We need the foot of a small tilting rotary table, 1,000 a year. It is bolted to a milling machine and carries a body that tilts from flat to upright.

Datum: table axis at the machine's surface; x right, y back, z up.

- Hinge: 9.97 mm pin along x at y 34.5, z 21. The body fills x -45.5 to 43.5; its heel sweeps a 10.5 mm radius about the pin.
- Tilt clamp: M8 bolt on the left, 20 mm from the hinge, level in front of it when flat and above it when upright. It squeezes with 9.4 kN.
- Flat stop: M6 x 10 set screw at (0, -34), touching the body at z 11.
- Hold-down: two M8 cap screws in one slot along x. The body leaves room up to z 14 at (±28, 12).
- Angle strip: 10.5 mm wide, bent to 27.5 mm radius about the hinge, outer edge at x -57.5; M3 screws on its middle line, at y 41 on top and z 10.5 in front.

Standing area: 130 by 120 mm. It must not tip unbolted. Chips and oil.

The base must be stiff, stay put and have true faces for the body, so I choose grey iron, sand cast, stress-relieved, then milled and painted. The castings have 1.2 degrees of draft.

The sole is 9 mm thick, which leaves 1.5 mm under the swinging heel. It runs back to y 62, because the body's weight moves backwards as it tilts. Counterbores 3.5 mm deep put the M8 heads' tops at z 13.5, just under the body's pockets.

The left cheek is 12 mm thick, because the clamp squeezes it. Its 8.4 mm slot runs 2 degrees past both ends, so that flat and upright can be set true. Its edge follows the strip's 27.5 mm radius, leaving 3.3 mm of iron outside the slot. The far lug only carries the pin, and 10 mm is enough. Between their machined faces there are 89.5 mm for the 89 mm body, so the clamp can draw it to the cheek.

The part in CadQuery (millimetres):

```python
"""Base."""

from math import cos, degrees, radians, sin
import cadquery as cq

DRAFT, STOCK = 1.2, 2  # sand castings: degrees, metal left on faces to be machined
SOLE_T, SOLE_ROUND, SOLE_CORNER = 9, 2.5, 6
SOLE_BACK = 62  # the sole reaches under the upright table
HINGE_Y, HINGE_Z, HINGE_D = 34.5, 21, 10
CHEEK_OUT, CHEEK_IN, CHEEK_BACK, CHEEK_R, CHEEK_CORNER = -57.5, -45.5, 47, 27.5, 4
CHEEK_FRONT, CHEEK_TOP, CHEEK_STOCK = HINGE_Y - CHEEK_R, HINGE_Z + CHEEK_R, 2.5
SOLE_PLAN = [(-43, -24), (-21, -46), (17, -46), (50.5, -38), (57.5, -22), (57.5, SOLE_BACK), (-38, SOLE_BACK),
             (-50, CHEEK_BACK), (-50, CHEEK_FRONT + 6), (-43, -2)]
LUG_IN, LUG_OUT, LUG_R = 44, 54, 9.5  # far hinge lug
TILT, TILT_SPARE, CLAMP_R, ARC_SLOT_W = 90, 2, 20, 8.4  # the slot runs past both ends, so that flat and upright can be set true
MOUNT_AT = [(-28, 12), (28, 12)]  # bolts to the machine, near the hinge and reached with the body tilted up
MOUNT_D, MOUNT_HEAD_D, MOUNT_HEAD_H = 9, 17, 3.5  # for ISO 4762 M8
LEVEL_AT = (0, -34)
LEVEL_D = 6
CLAMP_D = 8
SCALE_W = 10.5
SCALE_X, SCALE_SCREW_Y, SCALE_SCREW_Z = CHEEK_OUT + SCALE_W / 2, 41, 10.5
PAN_D = 3
PITCH = {3: 0.5, 4: 0.7, 5: 0.8, 6: 1, 8: 1.25}
PAN_TAP = (4.6, 5.6)

SCALE_SEATS = [cq.Plane((SCALE_X, SCALE_SCREW_Y, CHEEK_TOP), (1, 0, 0), (0, 0, 1)),
               cq.Plane((SCALE_X, CHEEK_FRONT, SCALE_SCREW_Z), (1, 0, 0), (0, -1, 0))]
ARC_SLOT = (180 + TILT_SPARE, 180 - TILT - TILT_SPARE + degrees((ARC_SLOT_W - CLAMP_D) / 2 / CLAMP_R))  # its upper end stops the tilt


def tapped(d, thread, deep):
    """A blind tapped hole under z = 0, with the drill's point."""
    drill = d - PITCH[d]
    return (
        cq.Workplane("XZ")
        .polyline([(0, 0), (d / 2, 0), (d / 2, -thread), (drill / 2, -thread), (drill / 2, -deep), (0, -deep - 0.3 * drill)])
        .close()
        .revolve(360, (0, 0), (0, 1))
    )


def upright(x0, x1, y0, y1, top, front_r, back_r):
    """A cast wall that stands on the sole, with rounded shoulders."""
    return (
        cq.Workplane("XY", origin=((x0 + x1) / 2, (y0 + y1) / 2, -STOCK))
        .rect(x1 - x0, y1 - y0)
        .extrude(top + STOCK, taper=DRAFT)
        .faces(">Z").edges("<Y").fillet(front_r)
        .faces(">Z").edges(">Y").fillet(back_r)
    )


def base_casting():
    plan = (
        cq.Sketch()
        .polygon(SOLE_PLAN + SOLE_PLAN[:1])
        .vertices()
        .filter(lambda v: not -SOLE_CORNER < v.Center().y < SOLE_BACK - SOLE_CORNER)
        .fillet(SOLE_CORNER)
        .reset()
    )
    sole = (
        cq.Workplane("XY", origin=(0, 0, -STOCK))
        .placeSketch(plan)
        .extrude(SOLE_T + STOCK, taper=DRAFT)
        .faces(">Z").edges().fillet(SOLE_ROUND)
    )
    cheek = upright(CHEEK_OUT - CHEEK_STOCK, CHEEK_IN + CHEEK_STOCK, CHEEK_FRONT - STOCK, CHEEK_BACK + CHEEK_STOCK,
                    CHEEK_TOP + STOCK, CHEEK_R + STOCK, CHEEK_CORNER)
    lug = upright(LUG_IN - STOCK, LUG_OUT, HINGE_Y - LUG_R, HINGE_Y + LUG_R, HINGE_Z + LUG_R, LUG_R - 1, LUG_R - 1)
    return sole.union(cheek).union(lug)


def around_cheek():
    """All that is machined away around the cheek's outline in (y, z)."""
    return (
        cq.Workplane("YZ", origin=(CHEEK_OUT, 0, 0))
        .circle(2 * CHEEK_TOP)
        .moveTo(CHEEK_FRONT, 0)
        .lineTo(CHEEK_BACK, 0)
        .lineTo(CHEEK_BACK, CHEEK_TOP - CHEEK_CORNER)
        .tangentArcPoint((CHEEK_BACK - CHEEK_CORNER, CHEEK_TOP), relative=False)
        .lineTo(CHEEK_FRONT + CHEEK_R, CHEEK_TOP)
        .tangentArcPoint((CHEEK_FRONT, CHEEK_TOP - CHEEK_R), relative=False)
        .close()
        .extrude(CHEEK_IN + CHEEK_STOCK - CHEEK_OUT)
    )


def arc_slot():
    def at(r, angle):
        return HINGE_Y + r * cos(radians(angle)), HINGE_Z + r * sin(radians(angle))

    end, start = ARC_SLOT
    middle = (start + end) / 2
    inner, outer = CLAMP_R - ARC_SLOT_W / 2, CLAMP_R + ARC_SLOT_W / 2
    return (
        cq.Workplane("YZ", origin=(CHEEK_OUT, 0, 0))
        .moveTo(*at(outer, start))
        .threePointArc(at(outer, middle), at(outer, end))
        .tangentArcPoint(at(inner, end), relative=False)
        .threePointArc(at(inner, middle), at(inner, start))
        .tangentArcPoint(at(outer, start), relative=False)
        .close()
        .extrude(CHEEK_IN + CHEEK_STOCK - CHEEK_OUT)
    )


# the sole's underside and the cheek's outer face are machined flat
base = base_casting().intersect(
    cq.Workplane("XY", origin=(CHEEK_OUT, -100, 0)).box(200, 200, 100, centered=False)
)
base = base.cut(  # room for the body
    cq.Workplane("XY", origin=((CHEEK_IN + LUG_IN) / 2, HINGE_Y, SOLE_T))
    .box(LUG_IN - CHEEK_IN, 3 * CHEEK_R, CHEEK_TOP, centered=(True, True, False))
)
base = base.cut(around_cheek()).cut(arc_slot())
base = base.cut(
    cq.Workplane("YZ", origin=(0, HINGE_Y, HINGE_Z)).circle(HINGE_D / 2).extrude(100, both=True)
)
base = (
    base.copyWorkplane(cq.Workplane("XY", origin=(0, 0, SOLE_T)))
    .pushPoints(MOUNT_AT)
    .cboreHole(MOUNT_D, MOUNT_HEAD_D, MOUNT_HEAD_H)
)
base = (
    base.copyWorkplane(cq.Workplane("XY", origin=(0, 0, SOLE_T)))
    .pushPoints([LEVEL_AT])
    .hole(LEVEL_D)
)
for seat in SCALE_SEATS:
    base = base.cut(cq.Workplane(obj=tapped(PAN_D, *PAN_TAP).val().moved(seat.location)))

result = base
```
